The topmost tube of a lift column, 25 mm outside and reamed to 22 mm for the first 26 mm, needs a closed-off end that a rubber mount can be screwed to. The mount has an M8 stud 12 mm long under a steel plate 29.4 mm across, and passes 380 N straight down the tube. It works indoors, and 200 are needed each year.

The load should go into the tube's end face, not through a fit. A rim 25 mm across and 2 mm thick lies on that face, flush with the tube's outside, and bears with 380/(π/4 × (25² − 22²)) = 3.4 MPa. The mount's plate rests flat on top of it.

Under the rim, 16 mm of plug at 22.06 mm across is pressed into the reamed bore. This keeps it in place when the column is handled, and a 0.5 mm chamfer starts it straight.

An M8 thread runs right through the 18 mm length. The 12 mm stud never bottoms, and a plain through thread is quick to tap. All of it is turned from 6061-T6 bar, where 12 mm of M8 thread is ample for this load.

The part in FreeCAD (millimetres):

```python
"""Top plug, upright at its place in the lowered column: z = 0 is the floor, and the tube's end face is at z = 504."""

import math
import FreeCAD as App
import Part
from FreeCAD import Vector

PRESS = 0.06
LEAD_IN = 0.5
INNER_D = 25
INNER_TOP = 506
INNER_SEAT = 22
PLUG_RIM, PLUG_L = 2, 18
PLUG_OUT = [(INNER_SEAT + PRESS, INNER_TOP - PLUG_L, LEAD_IN), (INNER_SEAT + PRESS, INNER_TOP - PLUG_RIM), (INNER_D, INNER_TOP - PLUG_RIM), (INNER_D, INNER_TOP, 0.3)]
PLUG_IN = [(8, INNER_TOP - PLUG_L), (8, INNER_TOP)]


def contour(rows, inside=False):
    """(radius, z) points of a turned outside or inside, with the chamfers worked in."""
    points = [(row[0] / 2, row[1]) for row in rows]
    into = 1 if inside else -1
    around = [(points[0][0] + into, points[0][1]), *points, (points[-1][0] + into, points[-1][1])]
    out = []
    for k, row in enumerate(rows):
        r, z = points[k]
        if len(row) < 3:
            out.append((r, z))
            continue
        for other in (around[k], around[k + 2]):
            share = row[2] / math.dist(other, (r, z))
            out.append((r + (other[0] - r) * share, z + (other[1] - z) * share))
    return out


def half_section(outside, inside):
    """The face that a turned piece is revolved from."""
    outer, inner = contour(outside), contour(inside, True)
    points = [Vector(r, 0, z) for r, z in [*outer, *reversed(inner)]]
    return Part.Face(Part.makePolygon(points + [points[0]]))


plug = half_section(PLUG_OUT, PLUG_IN).revolve(Vector(0, 0, 0), Vector(0, 0, 1), 360)

result = plug
Part.show(result)
```
